- The plate that carries a dispensing head along a horizontal beam.
- Datum: plate centre; u along the travel, v across it, height from the guide blocks' tops.
- Sits on four guide blocks centred at u ±31, v ±31, each with M3 threads at ±7.5 (u) and ±10 (v), 3.6 deep.
- Two arms, 10 wide and 100 long, stand on it at v ±46 with M4 screws at u ±43.
- A belt anchor hangs below: M4 threads at u 0 and 17, v 0.5. A sensor flag hangs below: M3 at u ±5, v 30.5.
- A fixed cover, v ±40, lies 9 mm above the block tops.
- Travel ±150. Two 15 mm buffers at v ±28 face each end, 215 from mid-travel and centred 4 above the block tops. Contact comes 2 mm past the travel, with 700 N a pair.
- 5 kg of tooling hangs about 100 mm in front. The head's own housing, slide and motor weigh about 5 kg more, centred about 30 mm in front.
- 400 are needed yearly, for indoor use.

The cover sets the thickness: 8 mm leaves 1 mm of running gap, provided that no screw head stands up. The block screws therefore sit in 3 mm counterbores, and the belt anchor's screws are countersunk.

The buffers set the length. They stand 215 from mid-travel, so the plate has to reach 215 − 150 − 2 = 63 mm from its centre. Only a tongue 74 wide runs that far, enough to cover both buffers. The rest is 100 long, like the arms, and 102 wide to reach under their full width. The inner corners have 9 mm radii.

The tooling's 49 N at 100 mm and the head's own 49 N at 30 mm make a couple of about 69 N at the two arms, 92 mm apart, which is little for this plate. I mill it from 6061 plate in two set-ups, with the sixteen block holes, arm threads and flag threads.

The model, in FreeCAD:

```python
"""X carriage."""

import FreeCAD as App
import Part
from FreeCAD import Vector


def pm(size, about=0):
    """The two places that lie a size to either side."""
    return (about - size, about + size)


def grid(*axes):
    """Every combination of the coordinates; each is one number or several."""
    us, vs = [a if isinstance(a, (tuple, list)) else (a,) for a in axes]
    return [(u, v) for u in us for v in vs]


CLEAR = {3: 3.4, 4: 4.5, 5: 5.5, 6: 6.6, 8: 9}
CAP_HEAD = {3: 5.5, 4: 7, 5: 8.5, 6: 10}
BASE_HALF = 230
ANCHOR_SCREWS = grid((0, 17), 0.5)
SENSOR_V = 18.5
FLAG_SCREWS = grid(pm(5), 12)
OVERRUN = 2  # from each end of the travel to its buffers
BUFFER_H = 15
RAIL_V = 31
BLOCK_U = pm(31)
BLOCK_HOLES = grid(pm(7.5), pm(10))
TRAVEL = 300
CARRIAGE_L = 100
CHEEK_T = 10
CHEEK_SCREWS = pm(43)
X_CARRIAGE_T = 8
X_CHEEK_V = 46
X_TONGUE = (BASE_HALF - BUFFER_H - OVERRUN - TRAVEL / 2, 37)  # half length and half width of what meets the buffers, whose feet stand BASE_HALF from mid-travel


def level(points, z, shift=(0, 0)):
    return [Vector(x + shift[0], y + shift[1], z) for x, y in points]


def around(centres, pattern):
    return [(x + a, y + b) for x, y in centres for a, b in pattern]


def mirrored(half):
    """A whole outline from its right half."""
    return half + [(-p[0], *p[1:]) for p in half[::-1] if p[0]]


def plate(points, thickness):
    """A plate through corners (x, y) or (x, y, radius)."""
    corners = level([p[:2] for p in points], 0)
    solid = Part.Face(Part.makePolygon(corners + corners[:1])).extrude(Vector(0, 0, thickness))
    for x, y, radius in (p for p in points if len(p) == 3):
        middle = Vector(x, y, thickness / 2)
        edges = [e for e in solid.Edges if e.CenterOfMass.distanceToPoint(middle) < 0.001]
        solid = solid.makeFillet(radius, edges)
    return solid


def drill(d, points, depth):
    """Holes that open upward at the points."""
    return [Part.makeCylinder(d / 2, depth, p - Vector(0, 0, depth)) for p in points]


def counterbore(m, points, depth, sink):
    return drill(CLEAR[m], points, depth) + drill(CAP_HEAD[m] + 1, points, sink)


def countersink(m, points, depth):
    """For ISO 10642 heads."""
    h = 0.62 * m
    heads = [Part.makeCone(m / 2, 1.12 * m, h, p - Vector(0, 0, h)) for p in points]
    return drill(CLEAR[m], points, depth) + heads


def carriage_holes(thickness, block_screws):
    return (
        counterbore(3, level(block_screws, thickness), thickness, 3)
        + countersink(4, level(ANCHOR_SCREWS, thickness), thickness)
        + drill(3, level(FLAG_SCREWS, thickness, (0, SENSOR_V)), thickness)
    )


BLOCKS = grid(BLOCK_U, pm(RAIL_V))


def carriage(plan, thickness, cheek_v):
    holes = carriage_holes(thickness, around(BLOCKS, BLOCK_HOLES))
    holes += drill(4, level(grid(CHEEK_SCREWS, pm(cheek_v)), thickness), thickness)
    return plate(mirrored(plan), thickness).cut(holes)


corner = [X_TONGUE, (CARRIAGE_L / 2, X_TONGUE[1], 9), (CARRIAGE_L / 2, X_CHEEK_V + CHEEK_T / 2)]

result = carriage([(u, -v, *radius) for u, v, *radius in corner[::-1]] + corner, X_CARRIAGE_T, X_CHEEK_V)
Part.show(result)
```
